- Job: one of two equal side walls that hold 13 steel splitter plates apart in a circuit breaker's arc chamber and close its sides. Each pole has one chamber.
- Plates: 0.8 mm thick, 18 mm high, at 1.5 mm pitch. Measured from mid-height, each has tabs centred at -6 and +2 mm on one side edge, and at +6 and -2 mm on the other. Any plate may be turned over.
- Tabs: 2.4 mm long, and spread to 3 mm at their ends, which adds 0.25 mm of height.
- Case: its floor lies 1.5 mm outside the plates' edges. Ribs stand 9.1 mm above and below the stack's centre and 10.7 mm in front.
- Arc runners: faces 10.8 mm behind and 10.7 mm in front of the centre. The gaps beside the end plates need closing too.
- Duty: an arc of up to 10 kA for some milliseconds, about 25 V between neighbouring plates.
- Output: 3,000,000 a year.

An arc burns right beside this wall while it holds 13 live plates apart. It therefore has to insulate and mustn't melt. A thermoplastic would soften on the hot plates and let them lean together, so I chose BMC, a thermoset, moulded with all its slots.

**Slots.** There are 26, each 0.9 x 2.5 mm, which gives the tabs 0.1 mm of room. With all plates the same way round, only 0.6 mm would be left between neighbouring slots. Turning every other plate over staggers the tabs into four rows, and 2.1 mm remains between slots in a row. The same cheek then fits both sides.

**Thickness.** The case leaves 1.5 mm. A 1.2 mm wall and the 0.25 mm spread ends take 1.45.

**Outline.** It is 21.2 x 18 mm. The length runs 1.2 mm past each end plate and so covers most of the gap to the runners. Above, below and in front, the case ribs leave it 0.1 mm of room.

The part in CadQuery (millimetres):

```python
"""Chute cheek."""

import cadquery as cq

SLIP = 0.1
SPLITTERS = 13
SPLITTER_T = 0.8
SPLITTER_PITCH = 1.5
SPLITTER_L = 18
SPLITTER_X = [(k - SPLITTERS // 2) * SPLITTER_PITCH for k in range(SPLITTERS)]
CHEEK_SIZE = (21.2, SPLITTER_L, 1.2)
TAB_L = 2.4
TAB_Y = (-6, 2)

cheek = (
    cq.Workplane("XY")
    .box(*CHEEK_SIZE, centered=(True, True, False))
    .edges("|Z")
    .fillet(0.5)
    .faces(">Z")
    .workplane(origin=(0, 0, 0))
    .pushPoints([(x, at * (-1) ** k) for k, x in enumerate(SPLITTER_X) for at in TAB_Y])
    .rect(SPLITTER_T + SLIP, TAB_L + SLIP)
    .cutThruAll()
)

result = cheek
```
